On the lower end of a steel output shaft, this part works two limit switches and carries a magnet for an angle sensor. The shaft turns 120 degrees in use. Depths are below the shaft's end face.

- Shaft end: 10 mm across and 6 mm long up to a shoulder, with a flat 4 mm from the axis and an M3 cross thread 3 mm above the end.
- Magnet: 6 x 2.5 mm, its face at depth 4, clear of the steel.
- Sensor board: top at depth 6.5.
- Switch plungers: 2.4 mm thick, 14.5 mm from the axis, at depth 3.85, pushed square to the radius. At 2 degrees beyond each end of the range, the free tip stands 1.2 mm off the part's centre radius, which points directly away from the shaft's flat; the switch opens after 0.8 mm.
- Switch bodies come within 8.6 mm of the axis.
- Dry, enclosed; 10 a year.

A hub with one finger does both jobs, because the switches face its opposite flanks. Each must open with the flank 1.2 + 0.8 = 2 mm off the centre radius, so the finger is 4 mm wide. It is sintered in PA12, and both flanks are then milled, since their position sets where the travel ends.

The finger reaches to 16.3 mm, past the plunger's outer edge at 15.7, and hangs down to 1.1 mm above the board so that it covers the plunger's full height. A slope joins its top to the hub.

The hub's radius is 8 mm, which passes the switch bodies. Its bore has a flat to match the shaft's, so it goes on in one position only, and an M3 screw holds it from a flat seat outside. The magnet is glued into a 6.2 mm pocket below. The nylon floor over it and the bore's end play keep it 1.5 mm from the steel.

CAD program (build123d, mm):

```python
"""Limit cam. Its finger meets the limit switches head-on, and its end carries the sensor's magnet clear of the steel shaft. The shaft's end face is at z = -27, and depth runs toward -z."""

from math import cos, radians, sin
from build123d import *

SHAFT_FOOT = -27
SHAFT_STEP = -21
CAM_SEAT_D, CAM_FLAT, CAM_SCREW_Z = 10, 4, -24
GLUE_PLAY = 0.2
CAM_R, CAM_END, MAGNET_D, MAGNET_H = 8, -31, 6, 2.5
FINGER_W, FINGER_FROM, FINGER_TO, FINGER_LOW, FINGER_TOP = 4, 9, 16.3, -32.4, -27.5


def polar(r, angle):
    return r * cos(radians(angle)), r * sin(radians(angle))


def outline(corners, radius, z=0):
    """A polygon with rounded corners, its normal up."""
    area = sum(a[0] * b[1] - b[0] * a[1] for a, b in zip(corners, corners[1:] + corners[:1]))
    with BuildSketch(Plane.XY.offset(z)) as plan:
        Polygon(*(corners if area > 0 else corners[::-1]), align=None)
        if radius:
            fillet(plan.vertices(), radius)
    return plan.sketch


def oblong(x0, x1, y0, y1, radius=0, z=0):
    return outline([(x0, y0), (x1, y0), (x1, y1), (x0, y1)], radius, z)


def discs(places, radius, z=0, plane=Plane.XY):
    with BuildSketch(plane.offset(z)) as plan:
        with Locations(*places):
            Circle(radius)
    return plan.sketch


def disc(radius, z=0, plane=Plane.XY):
    return discs([(0, 0)], radius, z, plane)


def radial(angle, z):
    """A plane whose normal points away from the z axis."""
    return Plane((0, 0, z), (0, 0, 1), (*polar(1, angle), 0))


with BuildPart() as cam:
    extrude(disc(CAM_R, CAM_END), SHAFT_STEP - CAM_END)
    with BuildSketch(Plane.XZ):
        Polygon((CAM_R - 1, CAM_END), (CAM_R, CAM_END), (FINGER_FROM, FINGER_LOW), (FINGER_TO, FINGER_LOW), (FINGER_TO, FINGER_TOP), (CAM_R - 1, FINGER_TOP + 3), align=None)
    extrude(amount=FINGER_W / 2, both=True)
    extrude(oblong(-CAM_R - 1, 1 - CAM_R, -CAM_R, CAM_R, z=FINGER_TOP), SHAFT_STEP - FINGER_TOP, mode=Mode.SUBTRACT)
    with BuildSketch(Plane.XY.offset(SHAFT_FOOT - 0.3)):
        Circle(CAM_SEAT_D / 2 + 0.1)
        with Locations((-CAM_FLAT, 0)):
            Rectangle(4, CAM_SEAT_D, align=(Align.MAX, Align.CENTER), mode=Mode.SUBTRACT)
    extrude(amount=10, mode=Mode.SUBTRACT)
    extrude(disc(1.7, plane=radial(180, CAM_SCREW_Z)), CAM_R, mode=Mode.SUBTRACT)
    extrude(disc((MAGNET_D + GLUE_PLAY) / 2, CAM_END), MAGNET_H, mode=Mode.SUBTRACT)

result = cam.part
```
